A hydraulic hose, 8.5 mm thick, runs down a groove in the steel leg of a subsea latch. The groove is 10.5 wide and 8 deep. A heavy lifting ring passes outside it, so the hose needs guarding and mustn't slip along the groove.

Put the datum midway between two M5 threads, which stand 24 apart, one above the other. At that height the groove's middle is 17 to the right, and it slants 18° from upright, nearer to the threads at the top. The leg's face ends 21 to the right and 10 to the left. The groove runs out through the right edge into the gap between this leg and the next, where the ring can't reach. Above, a rim begins at 24; below, there is room to 50. Anything up to 10 proud of the face clears the ring. Seawater. We build 20 a year.

A flat plate does both jobs. The hose is 0.5 mm thicker than the groove is deep, so a plate screwed down on the leg squeezes it by that much and holds it without a clamp.

I cut it by laser from 2 mm 316 sheet and tumble it, which takes off the edges that could cut the hose or a hand. It has no bends.

It is 28 wide and 44 high, with 3 mm corners. It reaches from just under the rim, 22 above the datum, to 22 below, and stops 1 mm short of the leg's right edge. The groove's middle passes out from under that side 9 to 10 below the datum; from there the hose runs into the gap between the legs, out of the ring's reach.

Two 5.5 mm holes for the M5 screws sit 6 mm off the plate's middle, on the side away from the groove, so that they clear it even at the top, where it slants toward them. With screw heads 5 high, it stands 7 proud of the leg.

CAD program (build123d, mm):

```python
"""Hose cover. The origin is the middle of its back, 6 to the right of the brief's datum; x runs right, y up, z out from the leg."""

from build123d import *

COVER_W = 28
COVER_H = 44
COVER_T = 2
COVER_R = 3
COVER_SCREW_X = 6
COVER_SCREW_PITCH = 24
COVER_HOLE_D = 5.5
COVER_HOLES = [(-COVER_SCREW_X, z * COVER_SCREW_PITCH / 2) for z in (1, -1)]

with BuildPart() as cover:
    with BuildSketch():
        RectangleRounded(COVER_W, COVER_H, COVER_R)
    extrude(amount=COVER_T)
    with Locations(*COVER_HOLES):
        Hole(COVER_HOLE_D / 2)

result = cover.part
```
